A servo motor is clamped to an aluminium plate by four M5 screws and shifted sideways to tension a belt. Each screw needs a nut sunk in the plate's far side, where no spanner can hold it.

- The screw passes a slot 5.5 mm wide and 9.5 long.
- Round the slot is a pocket 10.3 wide, 14.3 long and 5.5 deep, with 2.5 mm corner radii.
- The nut must follow the screw along the full 4 mm of travel and must not turn.
- A cover's rim closes over part of the pocket, so nothing of the nut may stand above it.
- The screws' clamping alone holds the motor against a belt pull of at least 200 N at peak.
- Dry, indoors; 1,200 a year.

A hexagon M5 nut, 8 mm across flats, would spin in a 10.3 mm pocket. A square of 10 has 0.3 mm of play, slides freely, and can't turn: over its rounded corners it measures 12.1. It bridges the 5.5 slot with 2.25 mm of bearing on each side. The 2.5 corner radii match the pocket's, so the nut reaches both ends of its travel.

It is 5 thick, which gives about six M5 threads and leaves the nut 0.5 below the rim. S355 steel carries the clamping better than threads in the aluminium would, and isn't worn by repeated tensioning.

The blank is laser cut from plate. The hole is drilled and tapped afterwards, because a laser-cut edge is a poor start for a thread. Tumbling takes off the burrs, and 5 µm of zinc keeps rust away without closing the thread.

CAD program (build123d, mm):

```python
"""Motor nut."""

import math
from build123d import *

DRILL_POINT = 140
MOTOR_NUT_W = 10
MOTOR_NUT_T = 5
MOTOR_NUT_R = 2.5
ZP = (0, 0, 1)


def facing(at, way):
    """A place whose z points along way."""
    return Location(Plane(origin=at, z_dir=way))


def bore(places, way, d, depth, lead_in=0, point=False):
    """Holes that go in along way, flat at the bottom or with the drill's point."""
    tip = d / 2 / math.tan(math.radians(DRILL_POINT / 2)) if point else 0
    mouth = [(d / 2 + lead_in, 0), (d / 2, lead_in)] if lead_in else [(d / 2, 0)]
    with BuildPart(mode=Mode.PRIVATE) as cutter:
        with BuildSketch(Plane.XZ):
            Polygon((0, 0), *mouth, (d / 2, depth), (0, depth + tip), align=None)
        revolve(axis=Axis.Z)
    with Locations(*[facing(at, way) for at in places]):
        add(cutter.part, mode=Mode.SUBTRACT)


with BuildPart() as nut:
    with BuildSketch():
        RectangleRounded(MOTOR_NUT_W, MOTOR_NUT_W, MOTOR_NUT_R)
    extrude(amount=MOTOR_NUT_T)
    bore([(0, 0, 0)], ZP, 5, MOTOR_NUT_T)

result = nut.part
```
